Three short bevel-gear shafts in a robot's wrist each need a bearing housing that can be built up on the bench and put in from outside. Distances count from the point where the bevel gears' axes meet.

- The shaft runs in two 6004 bearings (20 x 42 x 12). Shims rest on their inner rings at 62 and 124 mm.
- The bevel gear, 64 mm across, sits inward of 60 mm. Its teeth push sideways with up to 2.3 kN at 26 mm.
- A second gear starts at 126 mm; its teeth, up to 105 mm across, start at 136.
- The wrist's aluminium casting offers a 70 H7 bore and a seat face at 110 mm, 116 across, which may be tapped.
- In one of the three places, a 61914 bearing (70 mm bore) slides over the inner end, from 69 to 85 mm, and puts 5.5 kN on it.
- Closed, greased room; 1,800 a year.

The bevel gear is 64 mm across and the bore 70, so gear, shaft and bearings can go in together if the body is a plain sleeve of 70 mm. I make it 69.98 mm, which also fits the 61914 bearing that slides over it. One part then serves all three places.

The bearings sit at the two ends, against a common 36 mm shoulder. Their centres are 50 mm apart, as far as the length allows. At peak the bevel gear puts 2.3 × 92 / 50 = 4.2 kN on the inner one, close to its static rating of about 5 kN.

A flange, 112 mm across and 14 thick, rests on the seat face. Four M8 screws on a 92 mm circle hold it; their heads are sunk 6 mm and stay clear of the second gear.

It is turned from 42CrMo4 bar, with seats and nose ground. In steel the nose barely feels the 5.5 kN: 5.5 × 33 = 180 N m gives about 6 MPa.

The model, in FreeCAD:

```python
"""Cartridge."""

import math
import FreeCAD as App
import Part
from FreeCAD import Vector

LEAD_IN = 0.8
SNUG = 0.01
CLEARANCE, COUNTERBORE = 9, 15  # M8
B6004_OD, B6004_WIDTH = 42, 12
CARTRIDGE_D, CARTRIDGE_FROM, CARTRIDGE_SEAT, CARTRIDGE_TO, CARTRIDGE_FLANGE, CARTRIDGE_CIRCLE = 70, 62, 110, 124, 112, 92  # from the mitres' apex


def polar(radius, angle):
    return radius * math.cos(math.radians(angle)), radius * math.sin(math.radians(angle))


def turn(profile):
    """Revolves a profile of (radius, z) about the z axis."""
    points = [Vector(r, 0, z) for r, z in profile]
    face = Part.Face(Part.makePolygon(points + points[:1]))
    return face.revolve(Vector(0, 0, 0), Vector(0, 0, 1), 360)


def cartridge_profile():
    """Two bearings against a common shoulder; z counts from the mitre's apex."""
    near_end, far_end = CARTRIDGE_FROM + B6004_WIDTH, CARTRIDGE_TO - B6004_WIDTH
    seat = B6004_OD / 2 - SNUG  # the housing's bore, N7
    nose = CARTRIDGE_D / 2 - SNUG
    flange = CARTRIDGE_FLANGE / 2
    return [
        (seat, CARTRIDGE_FROM + LEAD_IN), (seat + LEAD_IN, CARTRIDGE_FROM),
        (nose - 1, CARTRIDGE_FROM), (nose, CARTRIDGE_FROM + 1),
        (nose, CARTRIDGE_SEAT),
        (flange - 0.5, CARTRIDGE_SEAT), (flange, CARTRIDGE_SEAT + 0.5),
        (flange, CARTRIDGE_TO - 1), (flange - 1, CARTRIDGE_TO),
        (seat + LEAD_IN, CARTRIDGE_TO), (seat, CARTRIDGE_TO - LEAD_IN),
        (seat, far_end), (18, far_end), (18, near_end), (seat, near_end),
    ]


def cartridge_cuts():
    """Clearance holes through the flange, under counterbores."""
    depth, sink, above = CARTRIDGE_TO - CARTRIDGE_SEAT + 2, 6, 4
    cuts = []
    for k in range(4):
        x, y = polar(CARTRIDGE_CIRCLE / 2, 45 + 90 * k)
        cuts.append(Part.makeCylinder(CLEARANCE / 2, depth + above, Vector(x, y, CARTRIDGE_TO - depth)))
        cuts.append(Part.makeCylinder(COUNTERBORE / 2, sink + above, Vector(x, y, CARTRIDGE_TO - sink)))
    return cuts


def make_cartridge():
    part = turn(cartridge_profile())
    for cut in cartridge_cuts():
        part = part.cut(cut)
    return part


result = make_cartridge()
Part.show(result)
```
